- Closes the gear room of a small servo and fastens the servo to its tray.
- Datum: middle of the servo's base, z up, output axis at x −7.6; mm.
- Below: middle case at z 19.8, with a 0.6 high locating rim.
- Output bearing 9 x 2.5 from z 27.5, up to 135 N sideways; a 4.9 shaft passes out through the top.
- Bushes 3 x 1.5 from z 27.4 at x 1.0 and 8.2; their pins end at z 29.6 and 29.1.
- A 22 degree wide lug on the output sweeps to radius 6.75, z 25.4 to 27.3. Stop it 95 degrees either side of −x; 1.1 N m.
- An 11.4 wheel turns at x 1.0, z 25.6 to 27.3.
- Tray face z 22.2, opening 32.5 x 16.5; rubber grommets for 4.5 holes on 38.6 x 8.
- Screws 1.6 from below at (±13.9, ±6.0), tips at z 25.1.
- Label 7.0 x 10.8 on top.
- Dry use; 30,000 yearly.

The part takes the stop load, the bearing load and the mounting load, so I mould it in PA6-GF30.

At stall the lug pushes with 1.1 / 0.0058 = 190 N. Two solid posts take this, joined to the side walls over their whole height. The contact is about 1.95 x 1.65 mm, or 59 MPa. The posts are cut back to clear the wheel by 0.2 mm.

The bearing seat has a 0.9 mm wall and leaves 0.1 mm of end float, so closing the case does not load the balls. A rib ties it to the two bush bosses, and cross ribs tie those to the side walls.

The tabs are 2.1 mm thick. Their holes open to the ends, so that rubber grommets push in from outside. The mould parts under the tabs and everything else pulls straight. The screws reach 4.7 mm into tapered 1.4 mm pilots. The label lies in a 0.15 mm recess that protects its edge.

The model, in CadQuery:

```python
"""Top case."""

import math
import cadquery as cq

CASE_L, CASE_W, CASE_R = 32.0, 16.2, 0.9  # at the lower seam
LOWER_SEAM, UPPER_SEAM, SHOULDER, SHOULDER_EDGE = 7.6, 19.8, 29.1, 0.12
DRAFT = 0.5
LEDGE_Z, LEDGE_R, LEDGE_END, LEDGE_SLOPE, LEDGE_CORNER, LEDGE_EDGE = 29.7, 7.7, 15.6, 8, 0.6, 0.2
ROOF_Z, ROOF_R, ROOF_END, ROOF_SLOPE, ROOF_EDGE = 30.4, 7.4, 13.3, 46, 0.8
STEPS, STEP_EDGE = [(11.0, 30.75), (9.4, 31.1)], 0.12  # round the spline: diameter, top
SHAFT_HOLE = 5.2
TAB_Z, TAB_T, TAB_SPAN, TAB_W, TAB_R, TAB_HORN_R, TAB_EDGE = 22.2, 2.1, 43.5, 15.5, 0.5, 0.25, 0.18
MOUNT_X, MOUNT_Y, MOUNT_D, MOUNT_SLOT = 38.6, 8.0, 4.5, 2.5  # for standard servo grommets, with a waist of 4.5
RIB_T, RIB_H, RIB_L, RIB_R = 0.8, 1.5, 2.2, 3.6
LABEL_X = 7.3
LABEL_L = 7.0
LABEL_W = 10.8
LABEL_R = 0.8
LABEL_SINK = 0.15
LABEL_GAP = 0.1
WALL = 0.9
LAP = 0.55
RIM_H = 0.6
CEILING, CORNER_CEILING, VAULT_R, VAULT_END, CEILING_RIB = 29.35, 28.2, 6.6, 12.0, 0.7
SCREW_X = 13.9
SCREW_Y = 6.0
BOSS_R = 1.65
SCREW_PILOT = 1.4
LEAD_IN, INSIDE_R = 0.3, 0.3
FIT, END_FLOAT = 0.1, 0.1  # what a moulded seat and a stack between two mouldings leave free
OUT_X, CENTRE_X, END_X = -7.6, 1.0, 8.2  # output
TRAVEL = 95  # each way to the stops; 90 are commanded
ADDENDUM = 0.9
WHEEL_1_Z0 = 20.1
WHEEL_3_MODULE, WHEEL_3_TEETH, WHEEL_3_SHIFT, WHEEL_3_Z1 = 0.3, 37, -0.4, 27.3
PIN_D = 1.5
CENTRE_PIN_L = 11.0
END_PIN_L = 7.0
END_PIN_Z = 22.1
BUSH_D, BUSH_L, BUSH_GRIP, BUSH_BOSS, BUSH_PROUD = 3.0, 1.5, 0.03, 4.8, 0.15
DECK_BUSH_Z, TOP_BUSH_Z = WHEEL_1_Z0 - BUSH_L, WHEEL_3_Z1 + END_FLOAT
GEAR_ROOM = 0.2  # between a wheel's tips and the case
BEARING_D = 9.0
BEARING_W = 2.5
BEARING_OUTER = 7.9
UPPER_BEARING_Z = 27.5
BEARING_BOSS = 10.8
LUG_ANGLE = 22
STOP_POST_Z = 25.65
STOP_POST_END = 4.2
CORNERS = [(sx * SCREW_X, sy * SCREW_Y) for sx in (-1, 1) for sy in (-1, 1)]
UPPER_INSET = (UPPER_SEAM - LOWER_SEAM) * math.tan(math.radians(DRAFT))
SEAT_TOP = UPPER_BEARING_Z + BEARING_W
PIN_TOPS = [(CENTRE_X, DECK_BUSH_Z + CENTRE_PIN_L), (END_X, END_PIN_Z + END_PIN_L)]
STOP_ANGLE = 180 - TRAVEL - LUG_ANGLE / 2
WHEEL_3_TIP_D = WHEEL_3_MODULE * (WHEEL_3_TEETH + 2 * (ADDENDUM + WHEEL_3_SHIFT))


def level(z, x=0.0):
    return cq.Workplane("XY", origin=(x, 0, z))


def outline(z, inset=0.0):
    """The case in plan, drawn in by inset."""
    plan = cq.Sketch().rect(CASE_L - 2 * inset, CASE_W - 2 * inset).vertices().fillet(max(CASE_R - inset, 0.5))
    return level(z).placeSketch(plan)


def room_plan(inward):
    """The room inside the walls, less the four screw bosses."""
    x, y = CASE_L / 2 - UPPER_INSET - WALL - inward, CASE_W / 2 - UPPER_INSET - WALL - inward
    boss = BOSS_R + inward
    boss_x, boss_y = SCREW_X - boss, SCREW_Y - boss
    return (
        cq.Sketch()
        .rect(2 * x, 2 * boss_y)
        .rect(2 * boss_x, 2 * y)
        .clean()
        .reset()
        .vertices()
        .filter(lambda v: abs(v.X) > x - 0.01 or abs(v.Y) > y - 0.01)
        .fillet(1.5 * INSIDE_R - inward)
        .reset()
        .vertices()
        .filter(lambda v: abs(v.X) < boss_x + 0.01 and abs(v.Y) < boss_y + 0.01)
        .fillet(boss)
        .reset()
    )


def tab_plan(inward):
    """The tabs in plan, with their open mounting holes."""
    slot = MOUNT_SLOT + 2 * inward
    return (
        cq.Sketch()
        .rect(TAB_SPAN - 2 * inward, TAB_W - 2 * inward)
        .rarray(MOUNT_X, MOUNT_Y, 2, 2)
        .circle(MOUNT_D / 2 + inward, mode="s")
        .reset()
        .rarray(TAB_SPAN, MOUNT_Y, 2, 2)
        .rect(MOUNT_D, slot, mode="s")
        .reset()
        .clean()
        .vertices()
        .filter(lambda v: abs(abs(abs(v.Y) - MOUNT_Y / 2) - slot / 2) < 0.01)
        .fillet(TAB_HORN_R - inward)
        .reset()
        .vertices()
        .filter(lambda v: abs(v.Y) > TAB_W / 2 - inward - 0.01)
        .fillet(TAB_R - inward)
        .reset()
    )


def drafted(plan, start, end, edge):
    """A plan at start, drawn in by the draft toward end, where its edge is rounded."""
    inward = (end - start) * math.tan(math.radians(DRAFT))
    return (
        level(start)
        .placeSketch(plan(0.0), plan(inward).moved(cq.Location(cq.Vector(0, 0, end - start))))
        .loft(ruled=True)
        .faces(">Z")
        .edges()
        .fillet(edge)
    )


def roof_plan(z, radius, end, corner=0.0):
    """Round about the output, square at the motor end."""
    plan = level(z).moveTo(OUT_X, -radius).lineTo(end - corner, -radius)
    if corner:
        plan = plan.tangentArcPoint((corner, corner))
    plan = plan.lineTo(end, radius - corner)
    if corner:
        plan = plan.tangentArcPoint((-corner, corner))
    return plan.lineTo(OUT_X, radius).threePointArc((OUT_X - radius, 0), (OUT_X, -radius)).close()


def disc(z, d, height, x):
    return level(z, x).circle(d / 2).extrude(height)


def turned(points, x=0.0, y=0.0):
    """A solid of revolution about an upright axis, from its (diameter, z) corners."""
    return (
        cq.Workplane("XZ", origin=(x, y, 0))
        .polyline([(d / 2, z) for d, z in points])
        .close()
        .revolve(360, (0, 0, 0), (0, 1, 0))
    )


def seat(d, mouth, floor, x=0.0, y=0.0, lead=LEAD_IN, taper=0.0):
    """The room of a round seat or bore with a lead-in at its mouth."""
    way = math.copysign(lead, floor - mouth)
    end = d - 2 * abs(floor - mouth) * math.tan(math.radians(taper))
    return turned([(0, mouth), (d + 2 * lead, mouth), (d, mouth + way), (end, floor), (0, floor)], x, y)


def tabs():
    root, top = CASE_L / 2 - 0.3, TAB_Z + TAB_T
    rib = (
        cq.Workplane("XZ")
        .moveTo(root, top + RIB_H)
        .lineTo(root, top - 1)
        .lineTo(root + RIB_L, top - 1)
        .lineTo(root + RIB_L, top)
        .radiusArc((root, top + RIB_H), RIB_R)
        .close()
        .extrude(RIB_T / 2, both=True)
    )
    return drafted(tab_plan, TAB_Z, top, TAB_EDGE).union(rib).union(rib.mirror("YZ"))


def top_skin():
    skin = outline(UPPER_SEAM, UPPER_INSET).extrude(TAB_Z - UPPER_SEAM)
    skin = skin.union(
        outline(TAB_Z, UPPER_INSET).extrude(SHOULDER - TAB_Z, taper=DRAFT).faces(">Z").edges().fillet(SHOULDER_EDGE)
    )
    skin = skin.union(
        roof_plan(SHOULDER, LEDGE_R, LEDGE_END, LEDGE_CORNER)
        .extrude(LEDGE_Z - SHOULDER, taper=LEDGE_SLOPE)
        .faces(">Z")
        .edges()
        .fillet(LEDGE_EDGE)
    )
    skin = skin.union(
        roof_plan(LEDGE_Z, ROOF_R, ROOF_END)
        .extrude(ROOF_Z - LEDGE_Z, taper=ROOF_SLOPE)
        .faces(">Z")
        .edges()
        .fillet(ROOF_EDGE)
    )
    for d, top in STEPS:
        skin = skin.union(disc(ROOF_Z, d, top - ROOF_Z, OUT_X).faces(">Z").edges().fillet(STEP_EDGE))
    label = (
        level(ROOF_Z - LABEL_SINK, LABEL_X)
        .rect(LABEL_L + 2 * LABEL_GAP, LABEL_W + 2 * LABEL_GAP)
        .extrude(LABEL_SINK)
        .edges("|Z")
        .fillet(LABEL_R + LABEL_GAP)
    )
    return skin.cut(label).union(tabs())


in_wall = CASE_W / 2 - WALL + 0.1
case = top_skin()

# gear room and the rebate for the deck's rim
case = case.cut(drafted(room_plan, UPPER_SEAM, CORNER_CEILING, INSIDE_R))
case = case.cut(
    roof_plan(CORNER_CEILING, VAULT_R, VAULT_END, 1.0)
    .extrude(CEILING - CORNER_CEILING, taper=10)
    .faces(">Z")
    .edges()
    .fillet(INSIDE_R)
)
case = case.cut(outline(UPPER_SEAM, UPPER_INSET + LAP).extrude(RIM_H))

# bosses for the bearing and the two bushes, ribbed to each other and to the side walls
case = case.union(disc(UPPER_BEARING_Z, BEARING_BOSS, CEILING - UPPER_BEARING_Z, OUT_X))
bushes = (
    cq.Sketch()
    .push([(CENTRE_X, 0), (END_X, 0)])
    .circle(BUSH_BOSS / 2)
    .rect(CEILING_RIB, 2 * in_wall)
    .reset()
    .push([((OUT_X + END_X) / 2, 0)])
    .rect(END_X - OUT_X, CEILING_RIB)
    .reset()
    .clean()
)
case = case.union(
    level(TOP_BUSH_Z + BUSH_PROUD).placeSketch(bushes).extrude(CEILING - TOP_BUSH_Z - BUSH_PROUD)
)

# two solid stop posts between the bearing and wheel 3, joined to the side walls over their whole height
face_end = OUT_X + in_wall / math.tan(math.radians(STOP_ANGLE))
post_h = CEILING - STOP_POST_Z
post = (
    level(STOP_POST_Z)
    .polyline([(OUT_X, 0), (OUT_X + STOP_POST_END, 0), (OUT_X + STOP_POST_END, in_wall), (face_end, in_wall)])
    .close()
    .extrude(post_h)
    .cut(disc(STOP_POST_Z, BEARING_D + 2 * LEAD_IN, post_h, OUT_X))
    .cut(disc(STOP_POST_Z, WHEEL_3_TIP_D + 2 * GEAR_ROOM, post_h, CENTRE_X))
)
case = case.union(post).union(post.mirror("XZ"))

# seats
case = case.cut(seat(BEARING_D, UPPER_BEARING_Z, SEAT_TOP + END_FLOAT, OUT_X, lead=LEAD_IN - 0.05))
case = case.cut(disc(UPPER_BEARING_Z, BEARING_OUTER, BEARING_W + END_FLOAT + 0.1, OUT_X))
case = case.cut(disc(UPPER_BEARING_Z, SHAFT_HOLE, 5, OUT_X))
for x, top in PIN_TOPS:
    case = case.cut(seat(BUSH_D - BUSH_GRIP, TOP_BUSH_Z + BUSH_PROUD, TOP_BUSH_Z + BUSH_L, x))
    case = case.cut(disc(TOP_BUSH_Z, PIN_D + 2 * FIT, top + END_FLOAT - TOP_BUSH_Z, x))
for x, y in CORNERS:
    case = case.cut(seat(SCREW_PILOT, UPPER_SEAM + RIM_H, CORNER_CEILING, x, y, taper=DRAFT))

result = case
```
